A robot's tower and the column behind it are built as separate frames, and this piece ties the tower's top plate to the column's front. Measured from the corner where the two faces meet, the column offers two M6 threads 25 mm up and 36 mm apart, and the plate two M6 nuts 25 mm ahead and 56 mm apart, all about one centre line. The frames may stand up to 3 mm off each other in height and in depth. Someone leaning on the robot's screen loads the joint with 100 N toward the column. Needed: 150 a year, for indoor use.

Two faces at right angles call for an angle. I laser-cut it from 3.42 mm aluminium sheet and bend it, with both legs 42 mm long and 80 mm wide.

The errors between the frames decide the holes. Each is a slot of 8 x 13 mm, upright in one leg and fore-and-aft in the other, so an M6 screw can shift by 3.5 mm in height and in depth. Washers of 17 mm bridge the slots. With the slots at 25 mm, a washer at the end of its travel keeps at least 5 mm from the bend and 5 mm from the edge.

The 100 N act 25 mm above the foot, so bend and foot see 2.5 N m. Across the foot's slots, where 64 x 3.42 mm are left, that is 20 MPa.

CAD program (build123d, mm):

```python
"""Beam tie."""

from build123d import *

UP = (0, 0, 1)
LEFT = (1, 0, 0)
FRONT = (0, -1, 0)
REAR = (0, 1, 0)
SIDES = (1, -1)
T19 = 1.9
T34 = 3.42
T48 = 4.76
FLOOR_Z = 257
FLOOR_TOP, TOWER_POST_L = FLOOR_Z + T48, 696
ROOF_Z = FLOOR_TOP + TOWER_POST_L
TIE, TIE_T, TIE_HOLE_AT, TIE_SLOT, TIE_WASHER_T = 42, T34, 25, (8, 13), 3  # the slots take up 3.5 each way in height and depth
BEAM_W = 80
BEAM_D = 40
BEAM_X = 16
BEAM_Y = 43
BEAM_FRONT = BEAM_Y - BEAM_D / 2
COLUMN_FRONT = BEAM_FRONT - T19


def grid(middle, pitch):
    """The corners of a rectangle; two points if one pitch is 0."""
    return sorted({(middle[0] + i * pitch[0] / 2, middle[1] + j * pitch[1] / 2) for i in SIDES for j in SIDES})


def on(frame, spots, z=0, over=False):
    return [frame * Pos(x, y, z) * Rot(180 * over, 0, 0) for x, y in spots]


def sunk(places, depth, over=False):
    return [p * Pos(0, 0, -depth) * Rot(180 * over, 0, 0) for p in places]


def ahead(x, y, z):
    return Location(Plane((x, y, z), LEFT, FRONT))


TIE_AT = Pos(BEAM_X, COLUMN_FRONT, ROOF_Z + T48) * Rot(0, 0, 180)
TIE_SCREWS = [ahead(BEAM_X + k * 18, COLUMN_FRONT - TIE_T - TIE_WASHER_T, ROOF_Z + T48 + TIE_HOLE_AT) for k in SIDES]
TIE_FOOT_SCREWS = on(TIE_AT, grid((0, TIE_HOLE_AT), (56, 0)), TIE_T + TIE_WASHER_T)


def slots(places, size, depth, frame):
    """Round-ended slots under these places, in a piece that stands at frame."""
    with BuildSketch() as outline:
        SlotOverall(max(size), min(size), rotation=90 * (size[1] > size[0]))
    for p in sunk(places, depth):
        extrude(frame.inverse() * p * outline.sketch, amount=depth + 0.5, mode=Mode.SUBTRACT)


def bent(points, t, r):
    """The section of a bent sheet: the points run along one face with the metal on their left; r is the inside radius."""
    near = [Vector(p) for p in points]
    ways = [(b - a).normalized() for a, b in zip(near, near[1:])]
    lefts = [Vector(-w.Y, w.X) for w in ways]
    far = [p + (m + n) * (t / (1 + m.dot(n))) for p, m, n in zip(near, [lefts[0], *lefts], [*lefts, lefts[-1]])]
    with BuildSketch() as section:
        Polygon(*near, *far[::-1], align=None)
        for k in range(1, len(near) - 1):
            inward = ways[k - 1].cross(ways[k]).Z > 0
            fillet(section.vertices().sort_by_distance(near[k])[0], r + t * inward)
            fillet(section.vertices().sort_by_distance(far[k])[0], r + t * (not inward))
    return section.sketch


def fold(origin, u, points, t, r, width, v=UP):
    """A bent strip whose section lies along u and v, as wide to either side of origin."""
    extrude(Plane(origin, u, Vector(u).cross(Vector(v))) * bent(points, t, r), amount=width / 2, both=True)


with BuildPart() as angle:
    fold((0, 0, 0), REAR, [(0, TIE), (0, 0), (TIE, 0)], TIE_T, 4.5, BEAM_W)
    slots(TIE_SCREWS + TIE_FOOT_SCREWS, TIE_SLOT, TIE_WASHER_T + TIE_T, TIE_AT)

result = angle.part
```
